- Base of a 5.85 kg bench supply; 2,000 a year. Millimetres: x from mid-width, y forward from the rear wall's outside, z above the bench.
- Transformer, 4 kg: M3.5 screws at x 32.8/112.2, z 17.4/80.9. Its 71 × 56 hood passes centrally between them.
- Wall (x, z): cord bush 12 × 10.8 (-37.5, 29.5), pulled 100 N; jack 7.3 (-37.5, 50.5); breaker neck 8 (-79.5, 27.5); cover M3.5 (-1, 74.5).
- Floor (x, y): board M3 (-27/15, 7.5/148.5); bracket M3 (-86/-73, 20); rectifier M4 (50, 110), needs cooling; earth M4 (-53.5, 8), (-108, 62); feet M3 (±110, 12/148), 8 tall.
- End caps, x ±125.5: M3 at (y, z) (40, 18), (140, 18), (10, 77.5).
- Front panel, inside y 178.5: M3 at x ±75, z 18.
- Air passes from below to behind; mains wires need tying down.

One sheet has to carry the transformer, cool the rectifier and earth everything, so I fold floor, rear wall and front lip from 1.5 mm DC01 steel. Two floor flanges, 16 mm high, and two tabs on the wall take the end caps, which makes six bends. Reliefs 1.5 mm wide free the ends of flanges and tabs.

Air needs many slots: 22 in the floor and 19 in the wall, all 20.5 × 1.5 mm. A turret punch makes them with one tool, no narrower than the sheet is thick. The wall slots' outer edges are broken by 0.2 mm for the hand.

The transformer's window is 75.5 × 60.5 mm, which leaves 2.25 mm round the hood. Three bridges, 4 mm wide and raised 3 mm from the sheet itself, take cable ties without extra parts. Threads are clinch parts, since 1.5 mm is too thin to tap well.

The part in FreeCAD (millimetres):

```python
"""Chassis."""

import math

import FreeCAD as App
import Part
from FreeCAD import Vector

SHEET = 1.5
BEND = 1.2
HALF = 125.5
FOOT_H = 8
FLOOR = FOOT_H + SHEET
WALL_TOP, LIP_TOP = 85, 26
DEPTH = 180
FLANGE_H, RELIEF = 16, 1.5  # end flanges
FLANGE_Y, TAB_Z = (32, DEPTH - 32), 70.5
CAP_SCREWS = [(40, 18), (DEPTH - 40, 18), (10, 77.5)]  # y, z
FEET = [(x, y) for x in (-110, 110) for y in (12, FLANGE_Y[1])]
M3_CLEAR, M4_CLEAR, CLINCH_HOLE = 3.4, 4.3, 4.2
EDGE_BREAK = 0.2  # on the cut edges that a hand meets
PORT_X, CORD_Z = -37.5, 29.5
VENT, VENT_Z, VENT_ROW, VENT_PITCH, VENT_SHIFT = (20.5, 1.5), 19, 10.5, 31.3, 5.3
JACK_Z = VENT_Z + 3 * VENT_ROW
VENTS = [(PORT_X + side * ((k + 0.5) * VENT_PITCH + row % 2 * VENT_SHIFT), VENT_Z + row * VENT_ROW)
         for row in range(5) for side in (-1, 1) for k in (0, 1) if (row, side, k) != (1, -1, 1)]
BREAKER_X = -79.5
BREAKER_Z = 27.5
BREAKER_HOLE = 9
JACK_HOLE = 7.5
CORD_HOLE = 12
CORD_FLATS = 10.8
COVER_SCREW, COVER_NUT_HOLE = (-1, 74.5), 4.75
EARTH_SCREWS = [(-53.5, 8), (-108, 62)]  # the cord's own; the second bonds panel, cover, bell and core
BRACKET_SCREWS = [(BREAKER_X + dx, 20) for dx in (-6.5, 6.5)]
RECTIFIER_AT = (50, 110)  # the floor is its heat sink
BRIDGE, FLOOR_BRIDGE, WALL_BRIDGES = (20, 4, 3), (-58, 68), [(x, 77) for x in (-50, -88)]  # for cable ties
BRIDGES = [App.Placement(Vector(*FLOOR_BRIDGE, FLOOR), App.Rotation()),
           *(App.Placement(Vector(x, SHEET, z), App.Rotation(Vector(1, 0, 0), -90)) for x, z in WALL_BRIDGES)]
TONGUE = 31.75
LEG = TONGUE / 2
CORE_H = 5 * LEG
BOLTS = [(sx * 2.5 * LEG, sz * 2 * LEG) for sx in (-1, 1) for sz in (-1, 1)]
BOLT_HOLE = 5
BELL_WINDOW, BELL_WINDOW_R = (75.5, 60.5), 9
CORE_X = 72.5
CORE_Z = FLOOR + CORE_H / 2
PANEL_T = 1.5
APRON_SCREWS = [(x, 18) for x in (-75, 75)]
POWER_CENTRE = (-6, 78)
POWER_HOLES = [(a, b) for a in (-21, 21) for b in (-70.5, 70.5)]
FLOOR_VENTS = [(POWER_CENTRE[0] + side * VENT_PITCH / 2, POWER_CENTRE[1] + row * VENT_ROW) for row in range(-5, 6) for side in (-1, 1)]

FLAT = App.Rotation()
UPRIGHT = App.Rotation(Vector(1, 0, 0), 90)  # x, y, z to x, z, -y
SIDEWAYS = App.Rotation(Vector(1, 1, 1), 120)  # x, y, z to y, z, x


def shifted(origin, points):
    return [(origin[0] + a, origin[1] + b) for a, b in points]


def bent_section(outside, radius, thickness):
    """Section of a bent sheet, whose metal lies left of its outside line.

    Its bends are square and turn left.
    """
    points = [Vector(x, y, 0) for x, y in outside]
    steps = [(b - a).normalize() for a, b in zip(points, points[1:])]
    sides, starts, ends = [], [], []
    for r, inset in ((radius + thickness, 0), (radius, thickness)):
        side = []
        at = points[0] + Vector(-steps[0].y, steps[0].x, 0) * inset
        starts.append(at)
        for corner, u, v in zip(points[1:-1], steps, steps[1:]):
            centre = corner + (v - u) * (radius + thickness)
            side.append(Part.makeLine(at, centre - v * r))
            side.append(Part.Arc(centre - v * r, centre + (u - v) * (r / math.sqrt(2)), centre + u * r).toShape())
            at = centre + u * r
        ends.append(points[-1] + Vector(-steps[-1].y, steps[-1].x, 0) * inset)
        side.append(Part.makeLine(at, ends[-1]))
        sides.append(side)
    outer, inner = sides
    return Part.Face(Part.Wire([*outer, Part.makeLine(*ends), *inner[::-1], Part.makeLine(*starts)]))


def slot(length, width, at, turn):
    """Slot through the sheet, centred on at."""
    r = width / 2
    s = length / 2 - r
    a, b, c, d = Vector(-s, -r, 0), Vector(s, -r, 0), Vector(s, r, 0), Vector(-s, r, 0)
    outline = Part.Wire([
        Part.makeLine(a, b),
        Part.Arc(b, Vector(s + r, 0, 0), c).toShape(),
        Part.makeLine(c, d),
        Part.Arc(d, Vector(-s - r, 0, 0), a).toShape(),
    ])
    shape = Part.Face(outline).extrude(Vector(0, 0, SHEET))
    shape.Placement = App.Placement(at, turn)
    return shape


def floor_hole(d, x, y):
    return Part.makeCylinder(d / 2, SHEET, Vector(x, y, FOOT_H))


def wall_hole(d, x, z, y=0):
    return Part.makeCylinder(d / 2, SHEET, Vector(x, y, z), Vector(0, 1, 0))


lip_y, root = DEPTH - PANEL_T, HALF - BEND - SHEET
section = bent_section([(0, WALL_TOP), (0, FOOT_H), (lip_y, FOOT_H), (lip_y, LIP_TOP)], BEND, SHEET)
chassis = section.extrude(Vector(0, 0, HALF))
chassis.Placement = App.Placement(Vector(0, 0, 0), SIDEWAYS)

# end flange on the floor and tab on the wall, between their reliefs
flange_l, tab_h = FLANGE_Y[1] - FLANGE_Y[0], WALL_TOP - TAB_Z
relief_l = 2 * (HALF - root + RELIEF)
chassis = chassis.cut([
    Part.makeBox(HALF - root, flange_l, SHEET, Vector(root, FLANGE_Y[0], FOOT_H)),
    slot(relief_l, RELIEF, Vector(HALF, FLANGE_Y[0] - RELIEF / 2, FOOT_H), FLAT),
    slot(relief_l, RELIEF, Vector(HALF, FLANGE_Y[1] + RELIEF / 2, FOOT_H), FLAT),
    Part.makeBox(HALF - root, SHEET, tab_h, Vector(root, 0, TAB_Z)),
    slot(relief_l, RELIEF, Vector(HALF, SHEET, TAB_Z - RELIEF / 2), UPRIGHT),
])
bend = bent_section([(root - RELIEF, 0), (HALF, 0), (HALF, FLANGE_H)], BEND, SHEET)
flange = bend.extrude(Vector(0, 0, flange_l))
flange.Placement = App.Placement(Vector(0, FLANGE_Y[1], FOOT_H), UPRIGHT)
tab = bend.extrude(Vector(0, 0, tab_h))
tab.Placement = App.Placement(Vector(0, 0, TAB_Z), FLAT)
chassis = chassis.fuse([flange, tab]).removeSplitter()
chassis = chassis.cut([Part.makeCylinder(CLINCH_HOLE / 2, SHEET, Vector(HALF - SHEET, y, z), Vector(1, 0, 0))
                       for y, z in CAP_SCREWS])
chassis = chassis.fuse(chassis.mirror(Vector(0, 0, 0), Vector(1, 0, 0))).removeSplitter()

# rear wall
chassis = chassis.cut([slot(*VENT, Vector(x, SHEET, z), UPRIGHT) for x, z in VENTS])
vent_edges = [e for e in chassis.Edges
              if abs(e.CenterOfMass.y) < 1e-5 and abs(e.CenterOfMass.x) < root - RELIEF
              and VENT_Z - VENT_ROW / 2 < e.CenterOfMass.z < VENT_Z + 4.5 * VENT_ROW]
chassis = chassis.makeChamfer(EDGE_BREAK, vent_edges)

window = Part.makeBox(BELL_WINDOW[0], SHEET, BELL_WINDOW[1],
                      Vector(CORE_X - BELL_WINDOW[0] / 2, 0, CORE_Z - BELL_WINDOW[1] / 2))
window = window.makeFillet(BELL_WINDOW_R, [e for e in window.Edges if abs(e.Length - SHEET) < 1e-5])
cord_hole = wall_hole(CORD_HOLE, PORT_X, CORD_Z).common(
    Part.makeBox(CORD_FLATS, SHEET, 2 * CORD_HOLE, Vector(PORT_X - CORD_FLATS / 2, 0, CORD_Z - CORD_HOLE)))
chassis = chassis.cut([
    window,
    *(wall_hole(BOLT_HOLE, x, z) for x, z in shifted((CORE_X, CORE_Z), BOLTS)),
    wall_hole(BREAKER_HOLE, BREAKER_X, BREAKER_Z),
    wall_hole(JACK_HOLE, PORT_X, JACK_Z),
    cord_hole,
    wall_hole(COVER_NUT_HOLE, *COVER_SCREW),
])

# lip
chassis = chassis.cut([wall_hole(CLINCH_HOLE, x, z, lip_y - SHEET) for x, z in APRON_SCREWS])

# floor
chassis = chassis.cut([
    *(floor_hole(M3_CLEAR, x, y) for x, y in shifted(POWER_CENTRE, POWER_HOLES) + BRACKET_SCREWS),
    *(floor_hole(M4_CLEAR, x, y) for x, y in [*EARTH_SCREWS, RECTIFIER_AT]),
    *(slot(*VENT, Vector(x, y, FOOT_H), FLAT) for x, y in FLOOR_VENTS),  # air comes in under the power board
    *(floor_hole(CLINCH_HOLE, x, y) for x, y in FEET),
])

# tie bridges; those of the wall lie behind the cover's hem
length, width, rise = BRIDGE
opening = Part.makeBox(length, width, SHEET, Vector(-length / 2, -width / 2, -SHEET))
chassis = chassis.cut([opening.transformed(seat.toMatrix()) for seat in BRIDGES])
ramp = [(-length / 2, 0), (rise - length / 2, rise), (length / 2 - rise, rise), (length / 2, 0)]
outline = [Vector(x, -width / 2, z) for x, z in [(x, z - SHEET) for x, z in ramp] + ramp[::-1]]
bridge = Part.Face(Part.makePolygon(outline + outline[:1])).extrude(Vector(0, width, 0))
chassis = chassis.fuse([bridge.transformed(seat.toMatrix()) for seat in BRIDGES]).removeSplitter()

result = chassis
Part.show(result)
```
